Headlamp and indicator stand together on a small steel shelf at each front corner of a demolition vehicle. They need protection from falling debris and from branches.

Datum: the shelf's underside, its middle, and the rear face of its back.
- Shelf: 5 mm sheet, 370 mm wide, with a floor 170 mm deep and a back 215 mm high.
- Headlamp: 150 mm across, centred 70 mm to one side and 118 mm up. It reaches 155 mm forward.
- Indicator: 105 mm across, 100 mm to the other side and 75 mm up. It reaches 145 mm forward.
- The left and right pairs of lamps are arranged as mirror images. One guard should suit both.
- The beam must not be blocked, and lamps are changed from the front.
- Four guards a year.

Debris comes from above and the sides, while the light and the lamp change need the front. That makes the guard an upside-down U, open in front and below. It is symmetrical, so one part fits either corner.

It is laser-cut from 5 mm S235 and folded twice on the brake, which needs no special tooling for four a year. The inside is 370 mm wide, the same as the shelf, which leaves no play. It must therefore be folded to between 370 and 371 mm, never less, so that the guard slips over the shelf and is welded along its edges. The shelf then braces the legs of the U.

The inside height of 223 mm leaves 30 mm above the headlamp, so a dent does not reach the glass at once. The depth of 170 mm covers the shelf and stands 15 mm ahead of the headlamp. That shields the rim of the lens and hardly cuts into the beam. The bends have an inside radius of 8 mm.

CAD program (CadQuery, mm):

```python
"""Lamp guard, drawn from the brief's datum: x runs across, y up and z forward."""

import cadquery as cq

GUARD_SHEET = 5
LAMP_SIZE = (380, 215, 170)
BEND_RADIUS = 8

width, height, depth = LAMP_SIZE
half = width / 2 - GUARD_SHEET

inside = (
    cq.Workplane("XY")
    .box(2 * half, height + 8, depth, centered=(True, False, False))
    .edges("|Z and >Y")
    .fillet(BEND_RADIUS)
)

result = (
    cq.Workplane("XY")
    .box(width, height + 8 + GUARD_SHEET, depth, centered=(True, False, False))
    .edges("|Z and >Y")
    .fillet(BEND_RADIUS + GUARD_SHEET)
    .cut(inside)
)
```
